- Upper half of a vacuum pump's exhaust cap. It covers the mist element, lets the cleaned gas out, and is what a gloved hand turns to unscrew the cap. Lid and cap stay together for life.
- Datum: cap axis, heights from the lid's lower edge.
- Cap: its rim is 44 mm across up to 1.5 mm, then about 43.5 mm up to 5 mm.
- Mist element: 33 mm across, top at 32.5 mm. When clogged it must be free to rise 2 mm and no more.
- Relief spring: 13 mm outside, 11.4 mm inside, standing on the element and 8.5 mm long as fitted. It pushes up with 6 N.
- Gas: up to 124 L/min, leaving the element sideways.
- Room: the handle's post stands 37 mm from the axis.
- Oil mist, up to 90 °C.
- Yearly need: 20,000.

Everything on this lid lies along its axis, so it moulds in a straight pull without slides. Glass-filled PA6 stands the hot oil mist and can be welded to a cap of the same material.

- **Grip.** Eight ribs reach 25.5 mm from the axis, 1.5 mm proud of the wall. A groove up each one keeps thick plastic out of the rib.
- **Joint.** The lower 5 mm is bored to 44 mm for the cap's rim. Above it the wall is about 2.6 mm thick. The bore only touches a 44 mm rim, so an ultrasonic weld has no plastic to melt and may not hold. The cap's designer is therefore asked to make the lowest 1.5 mm of the rim 44.8 mm across before the moulds are made, an overlap of (44.8 - 44) / 2 = 0.4 mm a side. The lid is drawn to suit: its bore clears the narrower rim above, which leads it on, and the shoulder at the top of the bore lands on the rim when the weld is 1.5 mm deep.
- **Relief.** A hollow boss, 11 mm across, centres the spring from inside. It ends 34.5 mm up, so it stops the element after 2 mm. Four inner ribs guide the element with 0.4 to 0.5 mm to spare.
- **Vents.** Four curved slots in the roof open about 95 mm². At 124 L/min the gas leaves at 0.00207 / 0.000095 = 22 m/s, a velocity head of only 0.003 bar.

The part in FreeCAD (millimetres):

```python
"""Cap lid. Its lower edge lies at z = 7, so z is the brief's height plus 7 mm."""

import math
import FreeCAD as App
import Part
from FreeCAD import Vector

LID_D = 48
LID_RING = 33
LID_WELL = 24
LID_FROM, LID_ROOF, LID_TO = 7, 50, 51.5
LID_RIBS, RIB_W, RIB_REACH = 8, 5.5, 25.5
LID_BORE = 44
CAP_TOP = 12
ELEMENT_D = 33
ELEMENT_Z = 6.5
ELEMENT_H = 31.5
ELEMENT_CAP = 1.5
RELIEF_LIFT = 2
ELEMENT_TOP = ELEMENT_Z + ELEMENT_H + ELEMENT_CAP
WALL = 2
AXIS = Vector(0, 0, 1)


def cone(z, d, height, draft):
    r = d / 2 - abs(height) * math.tan(math.radians(draft))
    return Part.makeCone(d / 2, r, abs(height), Vector(0, 0, z), Vector(0, 0, height))


def block(x, length, width, z, height, draft):
    """A drafted block centred on (x, 0), from z up or down by height."""
    inset = abs(height) * math.tan(math.radians(draft))
    wires = []
    for level, i in ((z, 0), (z + height, inset)):
        a, b = length / 2 - i, width / 2 - i
        corners = [(-a, -b), (a, -b), (a, b), (-a, b), (-a, -b)]
        wires.append(Part.makePolygon([Vector(x + u, v, level) for u, v in corners]))
    return Part.makeLoft(wires, True, True)


def polar(shape, count):
    return [shape.rotated(Vector(0, 0, 0), AXIS, 360 / count * i) for i in range(count)]


roof, inside = LID_ROOF, LID_BORE / 2 - 0.7

rib = block(RIB_REACH - 6, 12, RIB_W + 0.5, LID_FROM, LID_TO - LID_FROM, 0.7)
# a groove runs up each rib and over the top
rib = rib.cut(block(RIB_REACH - 3, 11, RIB_W - 2.6, LID_TO, LID_FROM + 1.5 - LID_TO, 0.7))

lid = cone(LID_FROM, LID_D, roof - LID_FROM, 0.7)
lid = lid.multiFuse(polar(rib, LID_RIBS) + [cone(roof, LID_RING, LID_TO - roof, 5)])
lid = lid.removeSplitter()
lid = lid.cut(cone(LID_TO, LID_WELL, roof - LID_TO, 5))
lid = lid.cut(Part.makeCylinder(LID_BORE / 2, CAP_TOP))
lid = lid.cut(cone(CAP_TOP, 2 * inside, roof - WALL - CAP_TOP, 0.7))

# ribs guide the element
guide = block(ELEMENT_D / 2 + 2.8, 5, 1.5, roof - WALL, ELEMENT_TOP - 3 + WALL - roof, 1)
boss = ELEMENT_TOP + RELIEF_LIFT + WALL - roof
# centres the spring and stops the element
lid = lid.multiFuse(polar(guide, 4) + [cone(roof - WALL, 11, boss, 2)]).removeSplitter()
lid = lid.cut(cone(roof - WALL, 8, boss, -1))

# vents round the well
base = Vector(0, 0, roof - WALL)
vents = Part.makeCylinder(LID_WELL / 2 - 0.3, WALL, base)
vents = vents.cut(Part.makeCylinder(LID_WELL / 2 - 2, WALL, base))
bar = Part.makeBox(LID_WELL, 3, WALL, Vector(-LID_WELL / 2, -1.5, roof - WALL))
for angle in (45, 135):
    vents = vents.cut(bar.rotated(Vector(0, 0, 0), AXIS, angle))
lid = lid.cut(vents)
lid = lid.cut(Part.makeCylinder(1, WALL, base))

result = lid.removeSplitter()
Part.show(result)
```
